A motor controller in the side wall of a drone's hub needs something to carry off its heat and to hold it in its window. Origin at the window's centre, y up, z into the hub.
- The window in the wall is 74 x 36 mm and must be covered from outside. Two opposite corners of it, (37, -18) and (-37, 18), stay filled by the wall, 9 mm wide and 10 mm high, to carry the nuts.
- M3 nuts in the wall at (33, -13) and (-33, 13).
- The controller board, 1.6 mm thick, lies on the inner face over a 0.5 mm thermal pad. It is held by M3 x 6 screws from inside at (23, -12) and (-23, 12).
- The board carries 16 A for long spells and 30 A at peak.
- The hub's plates stand 6 mm out beyond the wall, 50 mm apart. Sink and screw heads should stay within that.
- Rain must drain off.
- 1,200 a year.

Sawing slices off an extruded 6063 bar gives a flat inner face for the pad and grooves on the outside with no milling. Only four holes are left to drill, two of them tapped.

The slice is 76 × 38 mm, which laps the window by 1 mm all round. It is 4 mm thick: with a button head of about 1.7 mm on top it stays inside the 6 mm that the plates give.

Three grooves, 2 mm wide and 2 mm deep at 14 mm pitch, add some surface. They run upright, so that air and rain pass through them. They also miss all the screws, so the board's two threads have the full 4 mm of metal. The wall's screws pass through 3.4 mm holes.

Whether this surface is enough at 16 A is to be tested in still air.

The part in CadQuery (millimetres):

```python
"""Heat sink."""

import cadquery as cq

CLEAR = {3: 3.4, 4: 4.5, 5: 5.5}
SINK_W, SINK_H, SINK_T, SINK_BASE = 76, 38, 4, 2
SINK_GROOVE, SINK_GROOVE_PITCH, SINK_GROOVES = 2, 14, 3
SINK_SCREWS = [(33, -13), (-33, 13)]
ESC_SCREWS = [(23, -12), (-23, 12)]


def sink_section():
    """Corners (x, z) of the extruded section, whose grooves stand upright, so that air and rain run through them."""
    half, grooves = SINK_GROOVE / 2, [(k - (SINK_GROOVES - 1) / 2) * SINK_GROOVE_PITCH for k in range(SINK_GROOVES)]
    comb = [p for x in grooves for p in ((x - half, -SINK_T), (x - half, -SINK_BASE), (x + half, -SINK_BASE), (x + half, -SINK_T))]
    return [(-SINK_W / 2, 0), (-SINK_W / 2, -SINK_T), *comb, (SINK_W / 2, -SINK_T), (SINK_W / 2, 0)]


sink = (
    cq.Workplane("XZ")
    .polyline(sink_section())
    .close()
    .extrude(SINK_H / 2, both=True)
    .copyWorkplane(cq.Workplane("XY"))
    .pushPoints(ESC_SCREWS)
    .hole(3)
    .copyWorkplane(cq.Workplane("XY"))
    .pushPoints(SINK_SCREWS)
    .hole(CLEAR[3])
)

result = sink
```
